This piece clamps the outer ring of a motor's front bearing, 62 mm in diameter, in its hub. The datum is the hub's end face, with distances toward the rotor. The ring stands 2.3 mm proud. Three M5 screws come through the hub on a 77 mm circle, one at the top. At the bottom of that circle a 4 mm guide pin, pressed into this piece and standing 18 mm out of it, enters the hub before the bearing does, and the fitter must then still be able to turn the piece by hand from the frame's mouth, 39.8 mm out. A 42 mm shaft collar turns inside at 6,000 rpm, the rotor's end ring starts at 34.3 mm, and from 11.4 mm the winding leaves an 84 mm opening. The ring takes 600 N sideways. 2,000 a year.

The screws need threads that hold in a thin flange, so I turn the retainer from S235 hollow bar. The flange is 88 mm across and 8 mm thick, which gives each M5 eight millimetres of thread and ends before the winding.

A pilot of 62.05 mm, 2 mm deep, centres the piece on the bearing. As the ring stands 2.3 mm proud, the flange stops 0.3 mm short of the hub and all the clamping goes into the ring. A 53 mm relief keeps off the bearing's seal.

A 50 mm sleeve makes the piece 33 mm long. It stands about 11 mm out of the frame when the pin finds its hole, so it can be gripped and turned. It also ends 1 mm from the rotor's ring, so the retainer can't slide off its 2 mm pilot during assembly. The bore clears the collar by 0.4 mm. The pin's hole is 3.98 mm for a press fit.

The part in OpenSCAD (millimetres):

```openscad
/* Bearing retainer. It rides on the bearing's outer ring. Its sleeve still stands out of the front bracket, to be gripped and turned, when its pin enters the hub.

z = 0 is the flange's face toward the hub, 0.3 mm past the hub's end face; z runs toward the rotor and y is up. Stations are measured from the motor's mounting face, and z = 0 lies at station 26. */

$fn = 192;
eps = 0.01;

FRONT_LENGTH = 63;
STATOR_LENGTH = 107;
LEAD_IN = 0.5;
RETAINER_CIRCLE = 77;
RETAINER_ANGLE = 90;
FRONT_WALL = 12;  // station of its inner face and of the front bearing
RECESS_LEAD = 0.3;
CORE_SHEET = 0.5;
CORE_SHEETS = 202;
CORE_LENGTH = CORE_SHEETS * CORE_SHEET;
CORE_AT = FRONT_LENGTH + (STATOR_LENGTH - CORE_LENGTH) / 2;
RING_THICK = 6;
FRONT_BEARING = [30, 62, 16];
RETAINER = [88, 8];  // its flange
RETAINER_PILOT = [FRONT_BEARING[1] + 0.05, 2];  // over the outer ring
RETAINER_RELIEF = [53, 1.5];
RETAINER_SLEEVE = 50;
RETAINER_GAP = 0.4;  // round the shaft
RETAINER_FLOAT = 1;  // until it meets the balance ring, so it never leaves its pilot
FRONT_SHOULDER = FRONT_WALL + FRONT_BEARING[2];
RETAINER_AT = FRONT_SHOULDER - RETAINER_PILOT[1];
GUIDE_PIN = [4, 26];  // it clocks the retainer, and enters the hub before the bearing does
GUIDE_SEAT = GUIDE_PIN[0] - 0.02;  // P7 in the retainer: only the press holds the m6 pin
GUIDE_ANGLE = RETAINER_ANGLE + 180;
COLLAR = 42;
RING_AT = CORE_AT - RING_THICK;

function polar(radius, degrees) = [radius * cos(degrees), radius * sin(degrees)];

function on_circle(diameter, count, first = 45) =
    [for (k = [0 : count - 1]) polar(diameter / 2, first + 360 * k / count)];

// The face that a round piece is revolved from, through points [diameter, z].
module half_section(points) {
    polygon([for (p = points) [p[0] / 2, p[1]]]);
}

// Drilled or tapped holes from z = start to z = end.
module holes(places, diameter, start, end) {
    for (p = places)
        translate([p[0], p[1], min(start, end) - eps])
            cylinder(d = diameter, h = abs(end - start) + 2 * eps);
}

GUIDE_AT = polar(RETAINER_CIRCLE / 2, GUIDE_ANGLE);
RETAINER_LENGTH = RING_AT - RETAINER_FLOAT - RETAINER_AT;
RETAINER_BORE = COLLAR + 2 * RETAINER_GAP;
RETAINER_INSIDE = [
    [RETAINER_PILOT[0] + 2 * RECESS_LEAD, 0],
    [RETAINER_PILOT[0], RECESS_LEAD],
    RETAINER_PILOT,
    [RETAINER_RELIEF[0], RETAINER_PILOT[1]],
    [RETAINER_RELIEF[0], RETAINER_PILOT[1] + RETAINER_RELIEF[1]],
    [RETAINER_BORE, RETAINER_PILOT[1] + RETAINER_RELIEF[1]],
    [RETAINER_BORE, RETAINER_LENGTH]
];

module retainer() {
    flange = RETAINER[0];
    thick = RETAINER[1];
    sleeve = RETAINER_SLEEVE;
    long = RETAINER_LENGTH;
    c = LEAD_IN;

    difference() {
        rotate_extrude()
            half_section(concat(RETAINER_INSIDE, [
                [sleeve - 2 * c, long],
                [sleeve, long - c],
                [sleeve, thick],
                [flange - 2 * c, thick],
                [flange, thick - c],
                [flange, c],
                [flange - 2 * c, 0]
            ]));
        holes(on_circle(RETAINER_CIRCLE, 3, RETAINER_ANGLE), 5, 0, thick);
        holes([GUIDE_AT], GUIDE_SEAT, 0, thick);
    }
}

retainer();
```
